A robot's three heavy joints each start with a small gear on a servomotor's shaft. One design must serve all three: 600 a year.

Measured from the motor's mounting face:
- The motor's centring boss stands 4 mm proud.
- Shaft: 19 mm, 35 mm long, with a 6 mm key from 11 to 31 mm and an M5 thread in its end.
- Mating wheels: module 1.5, 20° spur, 13 mm wide, from 49 to 62 mm. They have 80 or 100 teeth, at centre distances of 75 and 90 mm.
- The gear goes in with the motor, through a bore that is 34 mm at its tightest.
- Peak torque 14.3 N m, in both directions; up to about 4,200 rpm, in grease.
- It must not creep along the shaft.

The two centre distances fix 20 teeth: 1.5 × (80 + 20) / 2 = 75 mm, and 90 with 100. The teeth are then 33 mm across and pass the 34 mm bore.

Peak tooth force is 14.3 / 0.015 = 953 N, reversing at speed. I use 16MnCr5, hobbed and case-hardened to 60 HRC, 0.4 mm deep, with the bore ground afterwards.

The wheel lies beyond the shaft's end, so the gear is 57 mm long: a 31 mm hub on the shaft, a 25 mm neck, then teeth 15 mm wide, which overlap the wheel by 1 mm each side. The neck is thinner than the tooth roots (26.25 mm), so the hob can run out over it. The hub begins 6 mm from the motor's face, clear of its boss.

The keyway is broached into an undercut at the bottom of the bore. The keyway's corners lie on a circle of 2 × √(12.3² + 3²) = 25.3 mm, so in an undercut of 25 mm the tool's corners would run 0.16 mm deep into solid steel. I make it 26 mm across, which still leaves 2.5 mm of wall in the hub. One M5 screw, its head sunk in the toothed end, draws the gear against the shaft's end.

The part in build123d (millimetres):

```python
"""Pinion. Input pinion, z from the hub's end: keyed on the motor shaft and drawn onto its end by one screw."""

import math
from typing import NamedTuple
from build123d import *

LEAD = 0.5
SLIP = 0.03
PITCH = {3: 0.5, 4: 0.7, 5: 0.8, 6: 1, 8: 1.25, 10: 1.5, 12: 1.75, 14: 1.5, 16: 1.5, 20: 1.5}  # M14 to M20 are the fine threads of ports and bulkhead sockets
TAP_DRILL = {3: 2.5, 4: 3.3, 5: 4.2, 6: 5, 8: 6.8, 10: 8.5, 12: 10.2, 14: 12.5, 16: 14.5, 20: 18.5}
CLEARANCE = {3: 3.4, 4: 4.5, 5: 5.5, 6: 6.6, 8: 9, 10: 11, 12: 13.5, 16: 18}
COUNTERBORE = {3: 6.5, 4: 8, 5: 9.5, 6: 11, 8: 14.5, 10: 18, 16: 33}
DOWEL_FLOAT = 0.5  # how far a dowel may lie off the middle of its slot, each way
CENTRE = ((0, 0),)


def polar(r, angle):
    return r * math.cos(math.radians(angle)), r * math.sin(math.radians(angle))


def circle_of(d, count, first=0):
    return tuple(polar(d / 2, first + k * 360 / count) for k in range(count))


def corners(x, y, at=(0, 0)):
    return tuple((at[0] + a * x, at[1] + b * y) for a, b in ((1, 1), (-1, 1), (-1, -1), (1, -1)))


class Facing(NamedTuple):
    """A flat face at height z of a frame; out is +1 if it looks along the frame's z, -1 if against it."""
    frame: Plane
    z: float
    out: int

    def at(self, x=0, y=0, deep=0):
        return self.frame.location * Pos(x, y, self.z - self.out * deep) * Rot(90 - 90 * self.out, 0, 0)

    def under(self, deep):
        return Facing(self.frame, self.z - self.out * deep, self.out)


class Holes(NamedTuple):
    """A pattern of holes. kind: "clear" for a screw of size d, "tap", "tap through", "ream" or "drill"; sink: depth of a counterbore."""
    side: Facing
    spots: tuple
    kind: str
    d: float
    depth: float
    sink: float = 0

    def seats(self):
        return [self.side.at(x, y, self.sink) for x, y in self.spots]


class Bore(NamedTuple):
    """A round, flat-bottomed seat with a lead-in."""
    side: Facing
    d: float
    depth: float
    at: tuple = (0, 0)
    lead: float = LEAD


class Recess(NamedTuple):
    """A flat-bottomed seat with two round ends."""
    side: Facing
    centres: tuple
    width: float
    depth: float

    def ends(self):
        return self.centres


class DowelSlot(NamedTuple):
    """Takes a dowel beside a pilot or a first dowel. It points at that one, so it holds the angle and leaves their distance free"""
    side: Facing
    pair: tuple
    d: float
    depth: float

    @property
    def width(self):
        return self.d + SLIP

    def ends(self):
        first, second = (Vector(spot) for spot in self.pair)
        return [tuple(second + (second - first).normalized() * way * DOWEL_FLOAT)[:2] for way in (-1, 1)]


class Mark(NamedTuple):
    """A radial notch between two radii. At a joint's zero, a blade gauge of their width lies in the notches of both its sides"""
    side: Facing
    angle: float
    radii: tuple
    width: float
    depth: float = 1.5

    def ends(self):
        return [polar(r, self.angle) for r in self.radii]


FLAT = Plane.XY


class Motor(NamedTuple):
    watts: int
    torque: float
    square: float
    length: float
    flange: float
    pilot: float
    pilot_height: float
    pcd: float
    screw: int
    screws: int
    shaft: float
    shaft_length: float
    key: tuple  # width, length, distance of its middle from the flange
    socket: int  # thread of the power socket
    grams: int

    def spots(self, x=0):
        return tuple((x + a, b) for a, b in circle_of(self.pcd, self.screws, 45))

    def sockets(self):
        """Thread and height of the power socket and of the encoder's, whose plugs don't fit each other."""
        return (self.socket, self.length - 2.8 * self.socket), (ENCODER_SOCKET, self.length - 1.5 * ENCODER_SOCKET)


MOTOR_750 = Motor(750, 2.39, 80, 150, 10, 70, 4, 90, 5, 4, 19, 35, (6, 20, 21), 16, 3100)
ENCODER_SOCKET = 8
KEYWAY_RISE = {6: 2.8, 5: 2.3, 3: 1.4}
MODULE, PINION_TEETH, BACKLASH = 1.5, 20, 0.06
HOUSING_HEIGHT = 75
PINION_Z, PINION_HUB_D, PINION_HUB, PINION_NECK_D, PINION_WIDTH, PINION_LENGTH = 69, 31, 31, 25, 15, 57
PINION_BORE = MOTOR_750.shaft_length - (HOUSING_HEIGHT - PINION_Z)
PINION_KEYWAY, PINION_UNDERCUT_D = PINION_BORE - 4, 26  # the keyway's corners lie on a circle of 25.3
SEAT = Facing(FLAT, 0, -1)


def slot(start, end, width):
    with BuildSketch() as outline:
        SlotCenterPoint((Vector(start) + Vector(end)) / 2, end, width)
    return outline.sketch


def polygon(points, plane=FLAT):
    """A closed outline through (x, y) or (x, y, corner radius)."""
    with BuildSketch(plane) as outline:
        Polygon(*(p[:2] for p in points), align=None)
        for x, y, radius in (p for p in points if len(p) == 3):
            fillet(outline.vertices().sort_by_distance((x, y, 0))[0], radius)
    return outline.sketch


def turn(*profile, frame=FLAT, mode=Mode.ADD):
    """Revolves an outline of (radius, z) about the frame's z."""
    revolve(frame.location * polygon(profile, Plane.XZ), Axis(frame.origin, frame.z_dir), mode=mode)


def slab(frame, outline, z0, z1, mode=Mode.ADD, draft=0):
    """Extrudes an outline from z0 to z1 of a frame; with draft it narrows toward z1."""
    extrude(frame.offset(z0).location * outline, abs(z1 - z0), dir=frame.z_dir * math.copysign(1, z1 - z0), taper=draft, mode=mode)


def rod(frame, d, z0, z1, spots=CENTRE, mode=Mode.ADD, draft=0):
    """Round bosses or holes from z0 to z1 of a frame; with draft they narrow toward z1."""
    height, side = abs(z1 - z0), Facing(frame, (z0 + z1) / 2, 1 if z1 > z0 else -1)
    with Locations(*(side.at(x, y) for x, y in spots)):
        if draft:
            Cone(d / 2, d / 2 - height * math.tan(math.radians(draft)), height, mode=mode)
        else:
            Cylinder(d / 2, height, mode=mode)


def drilled_depth(holes):
    """How deep the full diameter of the drill goes: past the thread or the reamed length."""
    return holes.depth + {"tap": 3 * PITCH.get(holes.d, 0), "ream": 0.6}.get(holes.kind, 0)


def machine(*features):
    """Cuts seats, hole patterns, dowel slots and zero marks into the part that is being built."""
    for feature in features:
        frame, z, out = feature.side
        if isinstance(feature, (Mark, DowelSlot, Recess)):
            slab(frame, slot(*feature.ends(), feature.width), z + out, z - out * feature.depth, Mode.SUBTRACT)
            continue
        if isinstance(feature, Bore):
            rod(frame, feature.d, z, z - out * feature.depth, [feature.at], Mode.SUBTRACT)
            if feature.lead:
                rod(frame, feature.d + 2 * feature.lead, z, z - out * feature.lead, [feature.at], Mode.SUBTRACT, 45)
            continue
        d = CLEARANCE[feature.d] if feature.kind == "clear" else feature.d
        rod(frame, d, z, z - out * feature.depth, feature.spots, Mode.SUBTRACT)
        if feature.kind in ("tap", "ream"):
            pilot = TAP_DRILL[d] if feature.kind == "tap" else d - 0.2
            rod(frame, pilot, z, z - out * drilled_depth(feature), feature.spots, Mode.SUBTRACT)
        if feature.sink:
            rod(frame, COUNTERBORE[feature.d], z, z - out * feature.sink, feature.spots, Mode.SUBTRACT)


def gear_outline(teeth):
    """Involute spur teeth, 20 degrees, with a tooth on +x."""
    pitch, pressure = MODULE * teeth / 2, math.radians(20)
    base, root, tip = pitch * math.cos(pressure), pitch - 1.25 * MODULE, pitch + MODULE

    def half(r):
        roll = math.acos(min(base / r, 1))
        return math.degrees((math.pi * MODULE / 2 - BACKLASH) / (2 * pitch) + math.tan(pressure) - pressure - math.tan(roll) + roll)

    with BuildLine() as tooth:
        for way in (1, -1):
            ThreePointArc(*(polar(r, way * half(r)) for r in (max(base, root), pitch, tip)))
            if base > root:
                Line(polar(root, way * half(root)), polar(base, way * half(base)))
        ThreePointArc(*(polar(tip, way * half(tip)) for way in (-1, 0, 1)))
        ThreePointArc(*(polar(root, a) for a in (half(root), 180 / teeth, 360 / teeth - half(root))))
    return Face(Wire([edge.rotate(Axis.Z, k * 360 / teeth) for k in range(teeth) for edge in tooth.edges()]))


PINION_SCREW = Holes(Facing(FLAT, PINION_LENGTH, 1), CENTRE, "clear", 5, PINION_LENGTH - PINION_BORE, 5.5)

hub, neck, bore = PINION_HUB_D / 2, PINION_NECK_D / 2, MOTOR_750.shaft / 2
with BuildPart() as pinion:
    turn((0, 0), (hub - LEAD, 0), (hub, LEAD), (hub, PINION_HUB - 1), (neck, PINION_HUB + 2), (neck, PINION_LENGTH - PINION_WIDTH), (0, PINION_LENGTH - PINION_WIDTH))
    slab(FLAT, gear_outline(PINION_TEETH), PINION_LENGTH - PINION_WIDTH, PINION_LENGTH)
    machine(Bore(SEAT, 2 * bore, PINION_BORE), PINION_SCREW)
    rod(FLAT, PINION_UNDERCUT_D, PINION_KEYWAY, PINION_BORE, mode=Mode.SUBTRACT)
    slab(FLAT, polygon(corners((bore + KEYWAY_RISE[6]) / 2, 3, ((bore + KEYWAY_RISE[6]) / 2, 0))), 0, PINION_KEYWAY, Mode.SUBTRACT)

result = pinion.part
```
